The moving end of a small drag chain has to be fixed to a lift carriage that travels 666 mm up and down at 300 mm/s. The only place for it is the left edge of the carriage's 10 mm thick plate, and the chain runs further back than that.

The edge has two M4 threads, 8 mm deep and 16 mm apart in height; their midpoint is the datum. The chain's end bracket has a base 30 mm long from front to rear, 24 mm high and 3 mm thick, with two M3 clearance holes 22 mm apart along its length. Its middle must sit 13 mm behind the datum and 28 mm above it, with its base parallel to the edge. The tower's rear wall is 38 mm behind the datum. The chain pulls with no more than 5 N. We build 100 machines a year, for dry rooms.

The bracket hangs behind a narrow edge, so a small flat plate carries it over. The pull is slight: it runs up or down the chain, and 5 N at 13 mm behind the screws is 0.065 N m. What sets the thickness is the thread. M3 x 6 screws pass the bracket's 3 mm base and need about 3 mm of metal, and 4 mm steel gives that without nuts, one of which would have no room against the carriage's edge.

The outline follows the two jobs. The upper part is 33 x 24 mm and backs the whole bracket. From there the plate tapers to 12 mm at its lower end, where it covers the carriage's edge. Its front side is flush with the carriage, and its rear stays 10 mm from the tower's wall.

Both M4 screws lie below the bracket, the upper one with about 4 mm between its head and the bracket's base, so either can be removed alone. The plate is laser cut, tapped in a jig and zinc plated. It has no bends.

The part in CadQuery (millimetres):

```python
"""Chain plate. The origin is the middle of the bracket's seat, on the outer face; x points to the front, y up, z away from the carriage's edge. The datum between the M4 threads lies at (13, -28, -4)."""

import cadquery as cq

COLUMN_Y = 335
COLUMN_D = 30
RAIL_GROOVE = 1
BLOCK_H = 28
RAIL_Y = COLUMN_Y + COLUMN_D / 2 - RAIL_GROOVE
CHAIN_Y = 395
CHAIN_END_Z, CHAIN_SCREWS, CHAIN_PLATE_T, CHAIN_PLATE_SCREWS_Z = 50, 22, 4, (14, 30)
CARRIAGE_T = 10
CARRIAGE_Y = RAIL_Y + BLOCK_H
CLEAR = {2.5: 2.9, 3: 3.4, 4: 4.5, 5: 5.5, 6: 6.6, 8: 9, 10: 11}

CHAIN_PLATE_HOLES = [(CHAIN_Y - CARRIAGE_Y - CARRIAGE_T / 2, z - CHAIN_END_Z) for z in CHAIN_PLATE_SCREWS_Z]

t, edge, low, high = CHAIN_PLATE_T, CARRIAGE_Y - CHAIN_Y, CHAIN_PLATE_SCREWS_Z[0] - CHAIN_END_Z - 7, 12
chain = (
    cq.Workplane("XY")
    .polyline([(-15, high), (-15, -high), (-edge - CARRIAGE_T - 2, low), (-edge, low), (-edge, high)])
    .close()
    .extrude(-t)
    .edges("|Z")
    .fillet(2)
    .pushPoints([(-CHAIN_SCREWS / 2, 0), (CHAIN_SCREWS / 2, 0)])
    .hole(3)
    .pushPoints(CHAIN_PLATE_HOLES)
    .hole(CLEAR[4])
)

result = chain
```
